- Plug contact that grips a bus bar. Two identical fingers, turned half round and stacked foot on foot, make a pair. Three pairs carry 30 A each; a fourth earths the unit.
- Eight per unit: 8,000 a year.
- Datum: the seat under the pair's feet, and the bar's centre line.
- Bar: 6.35 mm thick. Its edge is 31.7 mm from the seat for phases and 27.7 mm for earth. Contact at least 10 mm past the edge.
- Seat: 14 mm wide across the pair, with 5 mm screws 7 mm either side of the middle, along the bar's edge.
- Each finger leaves through an opening 7 to 20 mm from the centre line and 16.6 mm wide.
- Grip: about 30 N a finger from its own spring, after repeated plugging.
- It must find the bar when up to 1.5 mm out of line.
- 40 °C air, some dust.

One strip has to be spring, conductor and lead-in. Phosphor bronze does all three. At 8,000 a year stamping pays, and silver plate keeps the contact resistance low.

The strip is 16 x 1.5 mm. A free pair stands about 2.7 mm apart, so the 6.35 mm bar pushes each finger out by 1.8 mm. Over a 45 mm arm the stiffness is 3 x 110,000 x 4.5 / 45³ = 16 N/mm, which gives about 30 N. The root then sees 30 x 45 / 6 = 225 MPa, which hard bronze springs back from.

The tips flare to nearly 10 mm, 1.7 mm wider than the bar on each side. The fingers touch 11 to 12 mm past the phase bars' edges. Bends have an inner radius of 3 mm, two thicknesses, so the bronze doesn't crack.

The foot widens to 26 mm for two holes, because a finger on one screw could swivel off the bar. Current is no limit: 15 A in 24 mm² is 0.6 A/mm².

The model, in OpenSCAD:

```openscad
// Stab finger. Two, foot on foot, grip one bar; two screws keep them in line. The foot's underside is z = 0.

$fn = 96;

CLEAR_M5 = 5.5;
FINGER_T = 1.5;
FINGER_W = 16;
FINGER_ROOT = 10;
FINGER_GAP = 2.6;
FINGER_L = 52.5;
FOOT_HOLE = 7;

t = FINGER_T;
throat = (FINGER_GAP + FINGER_T) / 2;
eps = 0.01;

function xy(c) = [c[0], c[1]];
function heading(a, b) = atan2(b[1] - a[1], b[0] - a[0]);
function left(a) = [-sin(a), cos(a)];

// Points of a bend at corner b, d to the left of the middle line; r is the middle line's radius.
function bend(a, b, c, r, d) =
    let (
        u = xy(b) - xy(a),
        v = xy(c) - xy(b),
        turn = atan2(cross(u, v), u * v),
        s = sign(turn),
        h = heading(a, b),
        centre = xy(b) - u / norm(u) * r * tan(abs(turn) / 2) + s * r * left(h),
        steps = ceil($fn / 4)
    )
    [for (k = [0 : steps]) centre - (s * r - d) * left(h + turn * k / steps)];

// One face of the sheet, d to the left of the middle line.
function side(t, corners, d) =
    let (n = len(corners) - 1)
    concat(
        [xy(corners[0]) + d * left(heading(corners[0], corners[1]))],
        [for (i = [1 : n - 1])
            each bend(corners[i - 1], corners[i], corners[i + 1], corners[i][2] + t / 2, d)],
        [xy(corners[n]) + d * left(heading(corners[n - 1], corners[n]))]
    );

// The section of bent sheet, along its middle line: ends (x, y), bends (x, y, inner radius).
module bent(t, corners) {
    upper = side(t, corners, t / 2);
    lower = side(t, corners, -t / 2);
    polygon(concat(upper, [for (i = [len(lower) - 1 : -1 : 0]) lower[i]]));
}

module finger() {
    difference() {
        union() {
            rotate([90, 0, 0])
                linear_extrude(height = FINGER_W, center = true)
                    bent(t, [
                        [0, t / 2],
                        [FINGER_ROOT + 1.8, t / 2, 2 * t],
                        [throat - 0.2, 8 - FINGER_L, 2 * t],
                        [throat + 3.5, 2 - FINGER_L]
                    ]);
            linear_extrude(height = t)
                offset(r = 2)
                    square([11.5 - 2 * 2, 2 * FOOT_HOLE + 12 - 2 * 2], center = true);
        }
        for (y = [-FOOT_HOLE, FOOT_HOLE])
            translate([0, y, -eps])
                cylinder(d = CLEAR_M5, h = t + 2 * eps);
    }
}

finger();
```
